Six loose gripping fingers stand in a ring inside the nose of a 42,000 rpm spindle shaft, and something must keep them 60° apart while they rock by up to 5° on their heels. Distances run back from the shaft's face: the heels end at 30 mm, each with a radial notch 1.5 mm wide and 1.6 mm deep in its rear, the groove that holds them ends at 30.1 mm, and from there to a shoulder at 39.6 mm the shaft has a 19 mm bore, reached from the front through 19.2 mm, under an outside diameter of 45 mm. In a tool change a valve collar, about 14.6 mm across its O-ring, comes forward into this space, and cleaning air from two 2 mm holes must get past it to the fingers; the clamping force does not pass through the part, and 300 a year are needed.

The notches in the heels call for six ribs on a ring that cannot turn in the shaft. The ribs are 1.4 mm wide, which leaves 0.05 mm on each side, and 1.2 mm high. They end 0.5 mm short of the notch floors, so the heels can rock without touching bottom.

The ring behind them is 9.5 mm long and fills the bore from the groove to the shoulder. It is 19.03 mm across, a 0.03 mm press fit. At full speed the shaft's surface moves at 99 m/s and its bore opens by at most 7,850 × 99² / 206e9 × 19 = 0.007 mm, so the ring stays tight without a screw or pin.

The 15.4 mm bore leaves π/4 × (15.4² - 14.6²) = 19 mm² round the valve's O-ring, three times the area of the two air holes.

The ring is turned from 42CrMo4, the ribs are milled and the outside is ground. About 6.4 mm lies between neighbouring ribs at the bore, so a 6 mm cutter fits.

The part in FreeCAD (millimetres):

```python
"""Finger spacer."""

import FreeCAD as App
import Part
from FreeCAD import Vector

EDGE = 0.4  # chamfer on turned edges

FINGERS = 6
HEEL_END = 30
HEEL_PLAY = 0.1
RIB_W = 1.4
RIB_H = 1.2
SPACER_D = 19
SPACER_BORE = 15.4
SPACER_TIGHT = 0.03
SPACER_Z = HEEL_END + HEEL_PLAY
SPACER_END = 39.6


def half_section():
    start = SPACER_Z - RIB_H
    outer = (SPACER_D + SPACER_TIGHT) / 2
    bore = SPACER_BORE / 2
    points = [
        Vector(bore, 0, start),
        Vector(outer, 0, start),
        Vector(outer, 0, SPACER_END - EDGE),
        Vector(outer - EDGE, 0, SPACER_END),
        Vector(bore, 0, SPACER_END),
    ]
    return Part.Face(Part.makePolygon(points + points[:1]))


spacer = half_section().revolve(Vector(0, 0, 0), Vector(0, 0, 1), 360)

gaps = Part.makeCylinder(SPACER_D, RIB_H, Vector(0, 0, SPACER_Z - RIB_H))
rib = Part.makeBox(SPACER_D / 2, RIB_W, RIB_H, Vector(SPACER_D / 4, -RIB_W / 2, SPACER_Z - RIB_H))
for i in range(FINGERS):
    gaps = gaps.cut(rib.rotated(Vector(0, 0, 0), Vector(0, 0, 1), i * 360 / FINGERS))
spacer = spacer.cut(gaps).removeSplitter()

result = spacer
Part.show(result)
```
